The power connector of a sealed motor (IP65) stands on a flat of the housing. Something has to lie between the two and set how far the connector's O-ring is squeezed.

- Housing flat: 25 mm wide, with an 11.5 mm port in the middle and four M2.5 threads on a 16 mm square around it. The threads go right through the wall, and their screws are set in sealant, head and thread.
- Connector flange: 21.6 mm square, on the same four screws.
- O-ring: 12 mm bore, 2.5 mm cord, lying around the port and pressed straight between flat and flange. It wants about a fifth of squeeze and must not be pushed outward by pressure.
- Outdoor corrosion is no concern, but water jets are.
- Need: 3,000 a year.

A fifth of squeeze on a 2.5 mm cord leaves 2 mm, which is a stock sheet thickness. So the part is a flat plate, and the sheet itself sets the seal; no groove has to be milled in housing or connector.

The O-ring is 17 mm outside when free and spreads a little when pressed. A 17.6 mm bore gives it that room and then backs it up. The four screw holes are 2.7 mm on the 16 mm square, which leaves a web of 1.2 mm between each hole and the bore and keeps the screws outside the seal. The O-ring therefore does not guard their threads, which open into the housing: there the sealant on each screw keeps the water jets out, and no screw may go in dry.

The outline is 24.8 mm square with 0.5 mm corners, just inside the flat. 5052 aluminium is cut by laser without tooling, which suits this volume, and tumbling takes off the burr that could nick the ring.

The model, in build123d:

```python
"""Connector plate. Sets the squeeze of the O-ring between the housing and the receptacle's flange."""

from build123d import *

CLEAR = {2: 2.2, 2.5: 2.7, 3: 3.2, 4: 4.5, 5: 5.5}
M17_HOLES = 16
PLATE_SIDE, PLATE_T, PLATE_R, PLATE_BORE = 24.8, 2, 0.5, 17.6


def four(x, y):
    return [(x, y), (-x, y), (-x, -y), (x, -y)]


M17_SCREWS = four(M17_HOLES / 2, M17_HOLES / 2)

with BuildPart() as plate:
    with BuildSketch():
        RectangleRounded(PLATE_SIDE, PLATE_SIDE, PLATE_R)
        Circle(PLATE_BORE / 2, mode=Mode.SUBTRACT)
        with Locations(*M17_SCREWS):
            Circle(CLEAR[2.5] / 2, mode=Mode.SUBTRACT)
    extrude(amount=PLATE_T)

result = plate.part
```
